The end joint of a long finger, or of the thumb, is bent by an air-filled section on its back. The glove is an exercise aid, worn for 20 minutes at a time.

- The section sits between two collars whose faces are parallel and 15 mm apart at rest.
- Each collar holds a barb: nose 8.3 mm at the face, ridge 10.9 mm at 1.6 mm in, 9 mm shank behind it, flange at 3.7 mm. The surrounding sleeve is 12.3 mm or wider.
- It closes the joint by 35° from straight. The joint lies 22.9 mm below the axis, on the thumb 24.4 mm.
- Air: 150 kPa to close, 80 kPa of vacuum to open.
- The cloth is 11.5 mm below the axis and 12 mm below it at mid-thickness; 0.06 N m is needed.
- A worn one is replaced by hand.
- 80,000 a year.

With parallel collars and a stroke that starts at straight, this section is blown straight and trimmed at both necks.

Closing by 35° lengthens it by 14 mm, on the thumb by 15 mm. Nine folds share that at up to 1.7 mm each, which takes about 3 N of the 25 N that 150 kPa gives on a 165 mm² bore. About 0.26 N m is left at full bend, well over the need. Nine folds in 15 mm set the pitch at 1.67 mm, with crests of 19.5 mm and roots of 11.5 mm.

The material is a soft vinyl-acetate grade of LDPE, 0.5 mm thick. The crests lie 0.07 mm apart, too close for a mould, so the section is blown 27 mm long at a pitch of 3 mm, pushed together to 15 mm while warm, and cooled so. If it springs back a little, the joint rests slightly bent, but the folds still nest at the same length. Each neck stretches from a 10 mm bore over the 10.9 mm ridge, and its narrower lip snaps in behind. No glue is needed.

The vacuum sets the number of folds. At straight the 80 kPa pulls with 13 N, and with nothing in the way it bends the joint back with 0.3 N m, which can hurt a weak hand. Five folds would do for closing, but they nest only after 7 mm, about 17° past straight, and leave the wearer's joint as the stop. Nine nest at 14.4 mm, after 0.6 mm or about 1.5°. Even if the soft crests give as much again, the joint stops 3° past straight.

The model, in CadQuery:

```python
"""Tip bellows."""

import math
import cadquery as cq

CREST_D, CREST_R = 19.5, 0.8
ROOT_D, ROOT_R, BELLOWS_WALL = 11.5, 0.3, 0.5  # a fold has 9.3 of wall; the folds nest at a pitch of 1.6, just past straight, and so end the opening stroke
NECK_D, NECK_L = 11, 3.7  # as blown; the ridge of its barb stretches it by 0.9
LIP_D, LIP_L, LIP_RUN = 9.6, 1.1, 0.5  # a neck's end is blown narrower, and hooks in behind that ridge
TIP = (9, 15)  # folds and length, over the end joint of a long finger; blown 27 long, and set at 15 while warm


def neck_line(inset, longer):
    """The outline (radius, y) of a neck, from the end of its lip to the first fold: lines, with an arc at each end of the step."""
    slope = math.atan2(NECK_D - LIP_D, 2 * LIP_RUN)
    lip, neck, step = LIP_D / 2 - inset, NECK_D / 2 - inset, NECK_L - LIP_L - inset * math.tan(slope / 2)
    root_run, crest_run = (ROOT_R + inset) * math.tan(slope / 2), (CREST_R - inset) * math.tan(slope / 2)
    return [
        (lip, NECK_L + longer),
        (lip, step + root_run),
        (lip + root_run * math.sin(slope), step - root_run * math.cos(slope)),
        (neck - crest_run * math.sin(slope), step - LIP_RUN + crest_run * math.cos(slope)),
        (neck, step - LIP_RUN - crest_run),
        (neck, 0),
    ]


def bellows_body(bellows, hollow=False, longer=0):
    """All within the outer skin of a section, or the air in it: round crests and roots, straight flanks between, and a neck at each end."""
    folds, length = bellows
    inset, pitch, last = BELLOWS_WALL * hollow, length / folds, 2 * folds
    rise = (CREST_D - ROOT_D) / 2 - CREST_R - ROOT_R
    flank = math.atan2(rise, pitch / 2) + math.asin((CREST_R + ROOT_R) / math.hypot(rise, pitch / 2))
    neck = neck_line(inset, longer)

    a, b, c, d, e, f = [(radius, -y) for radius, y in neck]
    profile = (
        cq.Workplane("XY")
        .moveTo(0, a[1])
        .lineTo(*a)
        .lineTo(*b)
        .tangentArcPoint(c, relative=False)
        .lineTo(*d)
        .tangentArcPoint(e, relative=False)
        .lineTo(*f)
    )

    for k in range(last + 1):
        root = ROOT_D if 0 < k < last else NECK_D
        centre, radius = (CREST_D / 2 - CREST_R, CREST_R - inset) if k % 2 else (root / 2 + ROOT_R, -ROOT_R - inset)
        low, high = -flank * (k > 0), flank * (k < last)
        start, middle, end = [
            (centre + radius * math.cos(angle), k * pitch / 2 + abs(radius) * math.sin(angle))
            for angle in (low, (low + high) / 2, high)
        ]
        if k:
            profile = profile.lineTo(*start)
        profile = profile.threePointArc(middle, end)

    a, b, c, d, e, f = [(radius, length + y) for radius, y in neck]
    return (
        profile.lineTo(*e)
        .tangentArcPoint(d, relative=False)
        .lineTo(*c)
        .tangentArcPoint(b, relative=False)
        .lineTo(*a)
        .lineTo(0, a[1])
        .close()
        .revolve(360, (0, 0), (0, 1))
    )


result = bellows_body(TIP).cut(bellows_body(TIP, True, 1))
```
